The job is the lower covering of the left half of an unmanned aircraft's tailplane. Two elevator servos must come out through it.

y runs outboard from the half's inner end, x forward from the elevators' hinge line. The half is 998 mm long, with one section throughout: four-digit, symmetrical, 52 mm thick on a 375 mm chord, nose at x 245, eased to 18.7 mm half thickness at x 8. The covering ends there, because the elevators' 17 mm nose radius turns behind it. An upper covering meets it at the nose.

It lies on ribs at y 1, 242, 499, 697 and 997. At the outer end it butts against a corner fairing with a stepped printed face. Two flush hatches, 153 x 178 mm, fill x 65 to 218 and y 191 to 369, and y 646 to 824.

Expect about 1 kPa of air load, sun and rain. Yearly need: 40.

With one section from end to end, the forming tool is a plain straight shape, and cheap enough for 40 a year. The skin is 1.5 mm polycarbonate, vacuum-formed, trimmed, routed and painted.

The two openings take much of its area, so what stays round them matters. Each is 156 x 181 mm, 1.5 mm clear of its hatch all round, with 3.5 mm corners that a router can cut. Between them remain 274 mm of whole skin. Ahead of them the curved nose is left, about 25 mm in plan, and behind them a strip of 55 mm. Both run the full length and keep the piece in one part while it is bonded.

The rear edge stops at x 8 with its inner face 17.2 mm from the chord plane, free of the elevator's nose. The outer end is 0.18 mm short of 998 mm: a stepped printed face needs the thicker glue line.

CAD program (build123d, mm):

```python
"""Left tailplane lower skin."""

from collections import namedtuple
from build123d import *

BOND = 0.09  # half of a glue line
SKIN = 1.5  # wall of the covering
Panel = namedtuple("Panel", "length root tip camber")  # root, tip: (leading edge, thickness)
TAILPLANE = Panel(998, (245, 52), (245, 52), 0)
COVE, COVE_HALF = 8, 18.7  # where the skin ends over a control surface's nose
FLAP_CHORD = 130
ELEVATOR_HORNS = (323, 778)
HATCH_X = (65, 218)
HATCH_Y = (-132, 46)
HATCH_GAP = 1.5
HATCH_CORNER = 3.5
UP = (Align.CENTER, Align.CENTER, Align.MIN)
Z = Vector(0, 0, 1)


def fair(points, **ends):
    return Edge.make_spline(points, parameters=list(range(len(points) + bool(ends.get("periodic")))), scale=False, **ends)


def straight(*points):
    return [Edge.make_line(a, b) for a, b in zip(points, points[1:])]


def foil_half(lead, thick, camber, inset):
    """One side of a four-digit aerofoil (x, height), from the leading edge to the cove."""
    chord = lead + FLAP_CHORD
    last = (lead - COVE) / chord

    def naca(s):
        return 5 * thick * (0.2969 * s ** 0.5 - 0.126 * s - 0.3516 * s ** 2 + 0.2843 * s ** 3 - 0.1015 * s ** 4)

    def point(u):
        return Vector(lead - last * u * u * chord, naca(last * u * u) * (1 + camber * (1 - u ** 4)) + (COVE_HALF - naca(last)) * u ** 6)

    points = [Vector(lead - inset, 0)]
    for u in (k / 14 for k in range(1, 14)):
        way = (point(u + 1e-4) - point(u - 1e-4)).normalized()
        points.append(point(u) + Vector(-way.Y, way.X) * inset)
    return points + [Vector(COVE, COVE_HALF - inset)]


def foil(panel, y, side, inset=0):
    """The upper (side 1) or lower line of a panel at a station, inset from the outside."""
    root, tip = (foil_half(*end, side * panel.camber, inset) for end in (panel.root, panel.tip))
    return [Vector(p.X, side * p.Y) for p in (a + (b - a) * (y / panel.length) for a, b in zip(root, tip))]


def foil_edge(points):
    nose = points[1] - points[0]
    return fair(points, tangents=[Vector(0.02 * nose.X, nose.Y, nose.Z), points[-1] - points[-2]])


def skin_band(panel, y, hand, side, whole):
    """The section of one skin; it runs on to the trailing edge if whole."""
    lines = [[Vector(p.X, hand * y, p.Y if k else side * BOND) for k, p in enumerate(foil(panel, y, side, inset))] for inset in (0, SKIN)]
    tail = [Vector(-FLAP_CHORD, hand * y, side * z) for z in (SKIN + BOND, BOND)] if whole else []
    return Face(Wire([foil_edge(lines[0]), *straight(lines[0][-1], *tail, lines[1][-1]), foil_edge(lines[1]), *straight(lines[1][0], lines[0][0])]))


def bore(at, along, d, depth):
    """Cuts a round hole into the piece that is being built."""
    with Locations(Plane(origin=at, z_dir=along)):
        Cylinder(d / 2, depth, align=UP, mode=Mode.SUBTRACT)


def hatch_opening(y, hand):
    with BuildSketch() as plan:
        with Locations((sum(HATCH_X) / 2, hand * (y + sum(HATCH_Y) / 2))):
            RectangleRounded(*(b - a + 2 * HATCH_GAP for a, b in (HATCH_X, HATCH_Y)), HATCH_CORNER)
    return plan.sketch


panel = TAILPLANE
span = (0, TAILPLANE.length - 2 * BOND)
side = -1
hand = 1
whole = False
openings = ()
hatches = ELEVATOR_HORNS

with BuildPart() as piece:
    loft([skin_band(panel, y, hand, side, whole) for y in span], ruled=True)
    for x, y, d in openings:
        bore((x, hand * y, side * 10), Z * side, d, 90)
    for y in hatches:
        extrude(hatch_opening(y, hand), amount=100, dir=-Z, mode=Mode.SUBTRACT)

result = piece.part
```
